- Replaceable gripping face for a bench vise with 125 mm jaws. Two per vise, so 16,000 a year; both jaws take the same piece.
- Seat: a milled step in the jaw, 125 mm wide. Its back is 10 mm behind the plane where the two faces must meet. The jaw rises 16 mm above the step's ledge; above that there is free air.
- Fixing: two M6 × 20 countersunk screws, heads 13.44 mm across at 90°, 70 mm apart and 10 mm above the ledge. Tapped depth in the jaw is 12.5 mm. Heads must not touch the work.
- Load: 10 kN of clamping, plus sideways pull on the work from any direction.
- Wear: files and saws slip onto it, so at least 45 HRC.
- The faces should close to within 0.2 mm.

At least 45 HRC calls for a hardening steel; a file is harder still and can mark it. C45 flat bar is sawn to 125 mm, then serrated, drilled and countersunk while soft. Hardening comes next, aiming at 50 HRC. Grinding follows, because the faces have to close on thin sheet.

The plate is 10 mm thick, as the step asks, and 20 mm high. It stands 4 mm above the jaw, so a slipping file meets hard steel before the softer casting.

Work may be pulled any way, so the teeth come from two sets of V grooves crossing at 90°, each at 45° to the long edge. They are 0.8 mm deep and leave flat-topped teeth.

The countersinks open to 15.4 mm, which sinks the 13.44 mm heads 0.98 mm, just below the groove bottoms. That leaves 2.3 mm of steel above and below each countersink.

The model, in FreeCAD:

```python
"""Jaw plate, lying on its back. The origin is the middle of the gripping face, 10 mm above the jaw's ledge; z points to the work."""

import FreeCAD as App
import Part
from FreeCAD import Vector

JAW_W = 125
PLATE_T = 10
PLATE_H = 20
TOOTH_PITCH, TOOTH_DEPTH, TOOTH_ANGLE, TOOTH_GROOVES = 4, 0.8, 45, 37  # crossed V grooves
JAW_SCREW_X = 35
PLATE_HOLE = 6.6
SINK_D = 15.4

profile = Part.makePolygon([
    Vector(0, -PLATE_H, -TOOTH_DEPTH),
    Vector(0.5 + TOOTH_DEPTH, -PLATE_H, 0.5),
    Vector(-0.5 - TOOTH_DEPTH, -PLATE_H, 0.5),
    Vector(0, -PLATE_H, -TOOTH_DEPTH),
])
groove = Part.Face(profile).extrude(Vector(0, 2 * PLATE_H, 0))

plate = Part.makeBox(JAW_W, PLATE_H, PLATE_T, Vector(-JAW_W / 2, -PLATE_H / 2, -PLATE_T))
for angle in (TOOTH_ANGLE, -TOOTH_ANGLE):
    turned = groove.rotated(Vector(0, 0, 0), Vector(0, 0, 1), angle)
    plate = plate.cut([
        turned.translated(Vector((i - (TOOTH_GROOVES - 1) / 2) * TOOTH_PITCH, 0, 0))
        for i in range(TOOTH_GROOVES)
    ])

down = Vector(0, 0, -1)
for x in (-JAW_SCREW_X, JAW_SCREW_X):
    top = Vector(x, 0, 0)
    hole = Part.makeCylinder(PLATE_HOLE / 2, PLATE_T + 1, top, down)
    sink = Part.makeCone(SINK_D / 2, 0, SINK_D / 2, top, down)  # 90 degrees
    plate = plate.cut(hole).cut(sink)

result = plate.removeSplitter()
Part.show(result)
```
